Please design the body of a DN50 lug butterfly valve, 3,000 a year. Heights are from the pipe's axis.

- Pipe flanges: 43 mm apart, four M16 bolts from each side on 125 mm, at 45° to the stem.
- Rubber liner: 64 mm outside; 84 mm end flanges start 18 mm from mid-plane; 15 mm collars surround the stem.
- Stem: 14 mm above, 10 mm below, ending at -48. Press-fit bushes, 16 mm outside above and 12 mm below, lie 34 to 49 mm from the axis.
- Upper sleeve, 17.94 mm outside: 110 to 122. O-ring, in an 18 mm bore: up to 125.2. Above it a 20 mm shim, 1 mm thick, then the stem's own 1 mm circlip, then a 24 mm washer, 2.5 mm thick, held by a 25 mm bore circlip at 129.85.
- Actuator: at 136, 34.9 x 2.5 mm spigot, four M6 bolts on 50 mm, heads below.
- Rating plate: 36 x 30 mm at 82, two 2.5 mm rivets 30 mm apart.

Water at 16 bar, tested at 24. The disc puts 3.7 kN on the bushes. Damp rooms.

The liner keeps water off the body, so ductile iron with an epoxy coat will do. I sand cast it, parted in the mid plane with 2° of draft, and machine the faces and bores.

The lugs are 34 mm thick and tapped right through, which gives each pipe's bolts about one diameter of thread. A 16 mm web ties lugs, ring and neck together. Beside the liner's flange the ring is about 5 mm thick; at 24 bar its hoop stress is 2.4 x 42 / 5 = 20 MPa.

The stem bore only ever narrows downward: 18, 17, 16, 15, 12 and 8 mm. Both bushes therefore go in from the top and land on shoulders, and all the seats can be bored in line. The bottom is blind, so it needs no seal.

Flutes of 10 mm radius in the neck make room for the actuator's bolt heads, which bear on flats milled under the flange.

The model, in build123d:

```python
"""Body."""

import math
from functools import cache
from build123d import *

AXIS_Z, TOP = 62, 136  # from the pipe's axis down to the body's underside, and up to the top flange's face
FACE = 21.5  # half of 43 face to face, EN 558 series 20
RING_R, SHOULDER_R, SAND_DRAFT = 47.5, 52, 2
LUG_PCD, LUG_THREAD, LUG_SINK = 125, 16, 17  # EN 1092 PN16 DN50
LUG_TIP, LUG_W, LUG_HALF = 76.5, 28.5, 17
NECK_W, BOSS_W, WEB = 40, 25, (84, 121.5, 8)
FLUTE_R, FLUTE_END = 10, 106  # room for the bolt heads
FLANGE_D, MOUNT_PCD, MOUNT_HOLE, SPIGOT_D, SPIGOT_H = 65, 50, 6.6, 35, 3  # ISO 5211 F05
MOUNT_XY = MOUNT_PCD / 2 * math.cos(math.radians(45))
FLANGE_UNDER = 124
BOLT_SEAT, SEAT_FROM, SEAT_R = 125, (13, 11.5), 3.175  # flats milled under the flange for the bolt heads
SEAT_D, RECESS_D, RECESS_HALF = 64, 84, 18  # the liner's bed
POCKET_D, POCKET_FLOOR, POCKET_GROOVE_D, POCKET_GROOVE_W = 25, 125.2, 26.2, 1.3  # DIN 472 25 x 1.2
KEEPER_T, SHIM_T = 2.5, 1
KEEPER_Z = POCKET_FLOOR + SHIM_T + 1.15
POCKET_GROOVE_Z = KEEPER_Z + KEEPER_T
GLAND_D, GLAND_H, GLAND_LEAD, TOP_BUSH_L = 18, 3.2, 0.5, 12  # the O-ring lies on the top bush, under a shim
GLAND_FLOOR = POCKET_FLOOR - GLAND_H - TOP_BUSH_L
BUSH_L = 15
BUSH_FROM = 34
BUSH_LEAD = 0.5
NECK_BORE, COLLAR_D, FOOT_BORE, BORE_PILOT, FOOT_END = 16, 15, 12, 8, -53
BUSH_TO, RELIEF_D = BUSH_FROM + BUSH_L, NECK_BORE + 2 * BUSH_LEAD
RELIEF_END, FOOT_MOUTH = BUSH_TO + 0.6 * BUSH_LEAD, BUSH_LEAD - BUSH_FROM
PLATE_Z = 82
RIVET_PITCH = 30
RIVET_D = 2.5
RIVET_HOLE_DEPTH = 7
LEAD_ANGLE = 30
UP = (Align.CENTER, Align.CENTER, Align.MIN)
DOWN = (Align.CENTER, Align.CENTER, Align.MAX)


def lean(degrees):
    return math.tan(math.radians(degrees))


def drilled(d, depth):
    """The room that a 118 degree drill leaves, from z = 0 downward."""
    with BuildPart() as hole:
        with BuildSketch(Plane.XZ):
            Polygon((0, 0), (0, -depth - 0.3 * d), (d / 2, -depth), (d / 2, 0), align=None)
        revolve(axis=Axis.Z)
    return hole.part


def mouth(d, size, angle=45):
    """The chamfer of a hole that runs from z = 0 downward."""
    with BuildPart() as cone:
        Cone(d / 2 - 0.1, d / 2 + size, (size + 0.1) / lean(angle), align=DOWN)
    return cone.part


def slab(sketch, height, edge):
    """A part of the body's pattern, drafted from the parting and rounded on top."""
    with BuildPart() as part:
        extrude(sketch, amount=height, taper=SAND_DRAFT)
        fillet(part.faces().sort_by(Axis.Z)[-1].edges(), edge)
    return part.part


def seams(builder):
    return [e for e in builder.edges(Select.NEW) if e.center().Z > 0.01]


@cache
def body_casting():
    """The body as cast, less its stock: y runs up the stem, z along the pipe."""
    with BuildSketch() as star:
        Circle(SHOULDER_R)
        Rectangle(70, 2 * SHOULDER_R, mode=Mode.INTERSECT)
        with PolarLocations(LUG_TIP / 2, 4, 45):
            Rectangle(LUG_TIP, LUG_W)
        Rectangle(NECK_W, TOP - 6, align=(Align.CENTER, Align.MIN))
        Rectangle(BOSS_W, AXIS_Z, align=(Align.CENTER, Align.MAX))
        fillet([v for v in star.vertices() if LUG_TIP < math.hypot(v.X, v.Y) < FLUTE_END], 6.5)
        fillet([v for v in star.vertices() if math.hypot(v.X, v.Y) < AXIS_Z + 2], 3.2)
    with BuildSketch() as ring:
        Circle(RING_R)
    with BuildSketch() as web:
        Rectangle(*WEB[:2])
    with BuildPart() as flutes:
        with Locations(*[Location((x, FLUTE_END, MOUNT_XY), (-90, 0, 0)) for x in (-MOUNT_XY, MOUNT_XY)]):
            Sphere(FLUTE_R)
            Cylinder(FLUTE_R, TOP - FLUTE_END, align=UP)
    with BuildPart() as flange:
        with BuildSketch(Plane.XZ.offset(-TOP)):
            Circle(FLANGE_D / 2)
        extrude(amount=TOP - FLANGE_UNDER + 2)
        split(bisect_by=Plane(origin=(0, FLANGE_UNDER, 0), z_dir=(0, 1, -lean(1.5))))
        fillet(flange.faces().filter_by(GeomType.PLANE).sort_by(Axis.Y)[0].edges(), 1)
        split(bisect_by=Plane.XY)
    with BuildPart() as body:
        add(slab(star.sketch, LUG_HALF, 2))
        add(flutes.part, mode=Mode.SUBTRACT)
        fillet([e for e in seams(body) if e.center().Y < BOLT_SEAT], 1.5)
        for part, blend in ((slab(ring.sketch, FACE, 1.5), 2), (slab(web.sketch, WEB[2], 2), 2.5), (flange.part, 2)):
            add(part)
            fillet(seams(body), blend)
        mirror(about=Plane.XY)
    return body.part


top = Plane.ZX.offset(TOP)
with BuildPart() as body:
    add(body_casting())
    Cylinder(SEAT_D / 2, 2 * FACE, mode=Mode.SUBTRACT)
    with Locations(Plane.XY.offset(RECESS_HALF), Plane.YX.offset(RECESS_HALF)):
        Cylinder(RECESS_D / 2, FACE, align=UP, mode=Mode.SUBTRACT)
    with PolarLocations(LUG_PCD / 2, 4, 45):
        Hole(LUG_THREAD / 2)
    with Locations(Plane.XY.offset(LUG_HALF), Plane.YX.offset(LUG_HALF)), PolarLocations(LUG_PCD / 2, 4, 45):
        add(mouth(LUG_THREAD, (LUG_SINK - LUG_THREAD) / 2), mode=Mode.SUBTRACT)
    with Locations(top):
        Cylinder(SPIGOT_D / 2, SPIGOT_H, align=DOWN, mode=Mode.SUBTRACT)
        Cylinder(POCKET_D / 2, TOP - POCKET_FLOOR, align=DOWN, mode=Mode.SUBTRACT)
        with PolarLocations(MOUNT_PCD / 2, 4, 45):
            Cylinder(MOUNT_HOLE / 2, TOP - FLANGE_UNDER, align=DOWN, mode=Mode.SUBTRACT)
    with Locations(Plane.ZX.offset(POCKET_FLOOR)):
        add(mouth(GLAND_D, GLAND_LEAD, LEAD_ANGLE), mode=Mode.SUBTRACT)
    with BuildSketch():  # the stem bore: gland, relief, lead-in and seat of the neck bush, the liner's collars, lead-in and seat of the foot bush
        steps = [(0, TOP), (GLAND_D, TOP), (GLAND_D, GLAND_FLOOR), (RELIEF_D, GLAND_FLOOR), (RELIEF_D, RELIEF_END), (NECK_BORE, BUSH_TO), (NECK_BORE, BUSH_FROM), (COLLAR_D, BUSH_FROM),
                 (COLLAR_D, FOOT_MOUTH), (FOOT_BORE + 2 * BUSH_LEAD, FOOT_MOUTH), (FOOT_BORE, -BUSH_FROM), (FOOT_BORE, -BUSH_TO), (BORE_PILOT, -BUSH_TO), (BORE_PILOT, FOOT_END), (0, FOOT_END - 0.3 * BORE_PILOT)]
        Polygon(*[(d / 2, y) for d, y in steps[::-1]], align=None)
    revolve(axis=Axis.Y, mode=Mode.SUBTRACT)
    with Locations(Plane.ZX.offset(POCKET_GROOVE_Z)):
        Cylinder(POCKET_GROOVE_D / 2, POCKET_GROOVE_W, align=UP, mode=Mode.SUBTRACT)
    for side in (Plane.XY, Plane.XY.rotated((0, 180, 0))):  # seats of the bolt heads
        with BuildSketch(side.offset(SEAT_FROM[1])):
            with Locations(*[(s * (SEAT_FROM[0] + 12), BOLT_SEAT - SEAT_R) for s in (-1, 1)]):
                SlotCenterToCenter(24, 2 * SEAT_R)
        extrude(amount=FLANGE_D / 2, mode=Mode.SUBTRACT)
    with Locations((0, PLATE_Z, LUG_HALF)), GridLocations(RIVET_PITCH, 0, 2, 1):
        add(drilled(RIVET_D, RIVET_HOLE_DEPTH), mode=Mode.SUBTRACT)

result = body.part
```
